- Carries a thin, brittle cutting ring while it is off its machine, and keeps both its edges from knocks.
- Datum: the centre of this part's top face. The cutting ring lies there concentrically, 54.05 mm outside at most, 40 mm bore, 0.2 mm thick, 1.5 g. Its whole underside must be carried.
- The cutting ring's faces and rim have bare diamond grains.
- A vacuum tool lifts the cutting ring straight up, and may first press down with 2 N. An unsupported edge of the cutting ring safely bears only about 1.5 N.
- Both lie in a flat-bottomed slot 62 mm wide and 1.5 mm high, which leaves 1.3 mm of height for this part.
- Washed in deionised water and dried; handled at room temperature.
- 20,000 a year, at low cost: it does no work in the machine.

The 2 N push is more than an unsupported edge can safely take, so flatness under the whole face matters most. Soda-lime float glass is flat as bought and unharmed by the wash. Stock of 1.1 mm fits the 1.3 mm of height, and its faces need no lapping.

The part is core drilled from sheet, 56 mm outside and 37 mm inside, and its edges are ground. Glass then stands about 1 mm beyond the cutting ring's rim and 1.5 mm inside its bore, so the slot's side wall meets glass first while the two are centred. Chamfers of 0.2 mm on all four edges keep them from chipping. They leave the top flat from 37.4 to 55.6 mm in diameter, still wider than the face it carries.

There is no lip or recess, which would need another operation. The cost is that the cutting ring can slide, so it must be laid centrally and carried level.

CAD program (CadQuery, mm):

```python
"""Support ring. Keeps the cutting ring flat while it is off its machine, and stands beyond both its edges.

The origin is the centre of the underside; the brief's datum, the centre of the top face, is at Z = 1.1.
"""

import cadquery as cq

SUPPORT_D = 56
SUPPORT_BORE = 37
SUPPORT_T = 1.1  # stock float glass
SUPPORT_CHAMFER = 0.2  # keeps the glass edges from chipping

ring = (
    cq.Workplane("XY")
    .circle(SUPPORT_D / 2)
    .circle(SUPPORT_BORE / 2)
    .extrude(SUPPORT_T)
    .edges("%CIRCLE")
    .chamfer(SUPPORT_CHAMFER)
)

result = ring
```
